An electric actuator lifts a tug's drive wheels by turning a steel shaft. Two equal links, side by side on that shaft, form the fork that the actuator pushes on. Design the link.

- Shaft: 19.05 mm bright steel, to which the link is fixed for good.
- Actuator eye: 20 mm thick, between the links, which stand 21 mm apart. Its 6 mm pin lies 82 mm from the shaft's axis.
- Force: the actuator can push with 2,000 N, shared by the two links, at about a right angle to them.
- Movement: 17.5° in all.
- Room: the pair hangs down through a window 39 mm wide, across the links, and 56 mm long. The window's plate begins 18 mm below the shaft's axis.

Two per vehicle make 400 a year.

Each link is a flat lever with 1,000 N at its end. That suits a plain laser-cut profile of S235, 4.76 mm thick, welded to the shaft and zinc plated with it.

The outline tapers as the bending does: a 32 mm round end at the shaft, 20 mm at the pin. At the shaft's centre the moment is 1,000 × 82 = 82 N m. The section left beside the hole has about 635 mm³, so the stress is 129 MPa against a yield of 235.

The shaft hole is 19.25 mm, so the links slide on and can be lined up before welding. The pin hole is 6.4 mm. There the pin presses with 1,000 / (6 × 4.76) = 35 MPa.

With the 21 mm gap the fork is 30.5 mm wide, which leaves about 8 mm in the 39 mm window.

The model, in CadQuery:

```python
"""Lever crank."""

import math
import cadquery as cq

PLATE_5 = 4.76
LEVER_CRANK = 82
LEVER_D = 19.05
LEVER_HUB = 32
CLEVIS_D = 6


def link(hub, end, length, t):
    """A flat link along x between two round ends."""
    lean = (hub - end) / 2 / length
    side = math.sqrt(1 - lean * lean)
    x1, y1 = hub / 2 * lean, hub / 2 * side
    x2, y2 = length + end / 2 * lean, end / 2 * side
    return (
        cq.Workplane("XY")
        .moveTo(x1, y1)
        .lineTo(x2, y2)
        .threePointArc((length + end / 2, 0), (x2, -y2))
        .lineTo(x1, -y1)
        .threePointArc((-hub / 2, 0), (x1, y1))
        .close()
        .extrude(t)
    )


crank = (
    link(LEVER_HUB, 20, LEVER_CRANK, PLATE_5)
    .cut(cq.Workplane("XY").circle((LEVER_D + 0.2) / 2).extrude(PLATE_5))
    .cut(
        cq.Workplane("XY")
        .center(LEVER_CRANK, 0)
        .circle((CLEVIS_D + 0.4) / 2)
        .extrude(PLATE_5)
    )
)

result = crank
```
